The moving jaw of a concrete pulverizer is a welded box, and this is one of its two side plates. 300 a year.

Positions in mm from the pivot: u along the jaw toward the tip, n square to it, away from the concrete.
- Hub, 174 outside, at (0, 0).
- Cylinder pin's boss, 122 outside, at (−2, 513).
- Sole plate: its back face is at n = 90, from u = 138 to 800.
- End plate: stands across the cheek's end at u = 800, up to n = 155.
- Bent back plate, 12 thick, between the cheeks: (162, 493), (689, 187), (689, 90).
- Web, 12 thick, between the cheeks: from the hub to (172, 486).
- On the side away from the cylinder pin, the housing leaves 150 round the pivot.

Loads per cheek: 445 kN from the cylinder, pushing toward the tip side, and 237 kN across the jaw at u = 868. Concrete scrapes along it.

Bending sets the material. At u = 600 the cheek is 195 mm deep and 25 mm thick, so 237 kN × 268 mm / 158,000 mm³ = 400 MPa with no help from the sole, and more nearer the tip. That is above the yield of S355, so I use 450 HB wear steel, cut from plate and preheated for welding.

The outline starts flat on the sole, tapers toward the tip and deepens to the cylinder pin. A 900 mm radius eases the hollow in the back edge, where a sharp corner would start a crack. The edge stays outside the back plate, so there is a land for its weld.

Round the hub the plate reaches about 122 mm from the pivot. This leaves a 34 mm ring and clears the housing. Behind the cylinder pin the ring is about 26 mm, as the full thrust goes the other way.

Both holes are 2 mm over their round pieces, to take up the tolerance of a cut edge.

CAD program (CadQuery, mm):

```python
"""Cheek, drawn in the machine's side view with the jaw open, y up: the brief's pivot lies at PIVOT, and its u runs MOVING_DIP degrees below +x."""

from math import cos, radians, sin, tan
import cadquery as cq

FIT, ROOM = 1, 2  # round a piece in a cut hole, and beside a cut edge that must not bear
PIVOT = (-27, 813)
ROD_PIN = (-411, 1573)
CENTRES = 940
TILT = 30.4
BARREL_PIN = (ROD_PIN[0] + CENTRES * cos(radians(TILT)), ROD_PIN[1] - CENTRES * sin(radians(TILT)))
MOVING_DIP = 56.5
SMALL = (80, 130, (84, 84), 100, 12, 52)
BOSS_STEP = 8
CHEEK_T = 25
HUB_END = 174
HUB_LOBE = 122
CHEEK_BACK = [(570, 346, 300), (493, 683, 900), (549, 1030, 220), (451, 1188, 88), (288, 1188, 88), (347, 935, 92)]
SOLE_U = (138, 800)
SOLE_N = 55
SOLE_T = 35
NOSE_H = 100


def about(dip, u, n, *radius):
    """Side-view place of a point u along a line that dips from the pivot, and n to its left."""
    c, s = cos(radians(dip)), sin(radians(dip))
    return (PIVOT[0] + u * c + n * s, PIVOT[1] - u * s + n * c, *radius)


def moving(*point):
    return about(MOVING_DIP, *point)


def plate(corners, thickness):
    """A plate bounded by straights through corners (x, y), rounded where one has a radius as well."""
    body = cq.Workplane("XY").polyline([c[:2] for c in corners]).close().extrude(thickness)
    for x, y, *radius in corners:
        if radius:
            corner = cq.selectors.NearestToPointSelector((x, y, thickness / 2))
            body = body.edges("|Z").edges(corner).fillet(radius[0])
    return body


back, rear = SOLE_N + SOLE_T, PIVOT[0] - HUB_LOBE
result = plate([moving(SOLE_U[0] - ROOM, back), moving(SOLE_U[1], back), moving(SOLE_U[1], SOLE_N + NOSE_H - 2), *CHEEK_BACK,
                (rear, PIVOT[1] + HUB_LOBE, 120), (rear, PIVOT[1] - HUB_LOBE * tan(radians(90 - MOVING_DIP) / 2), 120),
                moving(SOLE_U[0] - ROOM, -HUB_LOBE, 120)], CHEEK_T)
for at, d in ((PIVOT, HUB_END), (BARREL_PIN, SMALL[1] - BOSS_STEP)):
    result = result.cut(cq.Workplane("XY").moveTo(*at).circle(d / 2 + FIT).extrude(CHEEK_T))
```
